Design the long member of a folding stay that holds up a parts washer's lid. It runs from a knee pin to a lid pin 208 mm away, both 5 mm in diameter. At the knee it straddles a link 18.5 mm wide, which folds through about 94 degrees. At the lid it turns in a clevis with 22.5 mm between its cheeks, and a fusible link 14 mm wide hangs on the same pin inside the arm. The link's fork has edges 12 mm behind its own pin line, which reach 26.5 mm beyond the knee. They must land on this part when the knee is 8 degrees short of straight. Compression reaches 320 N, among detergent splashes, and the yearly number is 20,000.

Straddling one part and holding another inside calls for a channel. Its outside width of 21.5 mm leaves 0.5 mm a side in the clevis. With 1.2 mm walls it is 19.1 mm inside, 0.3 mm a side over the link.

The web does not run to the knee. It starts 23 mm away, so the link can fold through the open end. The web's outer face lies 10.5 mm behind the pin line, and its first few millimetres, in the corners of the bends, are where the fork lands. Those two sizes set the 8 degrees.

Strength is no issue. Two cheeks 15 mm deep, less their 5.4 mm holes, leave 23 mm² at the knee, so 320 N gives 14 MPa. The arm is made in a progressive die from DC01 and zinc plated, since its pins and faces slide.

The part in FreeCAD (millimetres):

```python
"""Stay arm. From the knee to the lid. The end of its web is the knee's stop."""

import FreeCAD as App
import Part
from FreeCAD import Vector

STOUT = 1.2
PIN_HOLE = 5.4
KNEE_PLAY = 0.6
EYE = 7.5
LINK_W = 18.5
ARM_L, ARM_W, ARM_BACK, ARM_WEB = 208, LINK_W + KNEE_PLAY + 2 * STOUT, 10.5, 23  # its web ends this far from the knee


def rounded_bar(width, bottom, radius):
    """A long bar along y with its two lower edges rounded."""
    bar = Part.makeBox(width, 3 * ARM_L, 3 * EYE, Vector(-width / 2, -ARM_L, bottom))
    edges = [e for e in bar.Edges if e.Length > 2 * ARM_L and e.CenterOfMass.z < bottom + 0.01]
    return bar.makeFillet(radius, edges)


# A U along y with its back at z = -ARM_BACK
channel = rounded_bar(ARM_W, -ARM_BACK, 2 * STOUT).cut(
    rounded_bar(ARM_W - 2 * STOUT, -ARM_BACK + STOUT, STOUT))

# Outline of both cheeks, running out below the back
low = -ARM_BACK - 1
points = [(-EYE, EYE), (-EYE, -EYE), (ARM_WEB, -EYE), (ARM_WEB, low), (ARM_L + EYE, low), (ARM_L + EYE, EYE)]
outline = Part.makePolygon([Vector(-ARM_W, y, z) for y, z in points + points[:1]])
cheek = Part.Face(outline).extrude(Vector(2 * ARM_W, 0, 0))
corners = [e for e in cheek.Edges
           if e.BoundBox.XLength > ARM_W and (e.CenterOfMass.y < 0 or e.CenterOfMass.z > 0)]
cheek = cheek.makeFillet(EYE - 1, corners)

# Pin holes
for y in (0, ARM_L):
    cheek = cheek.cut(Part.makeCylinder(PIN_HOLE / 2, 4 * ARM_W, Vector(-2 * ARM_W, y, 0), Vector(1, 0, 0)))

result = channel.common(cheek)
Part.show(result)
```
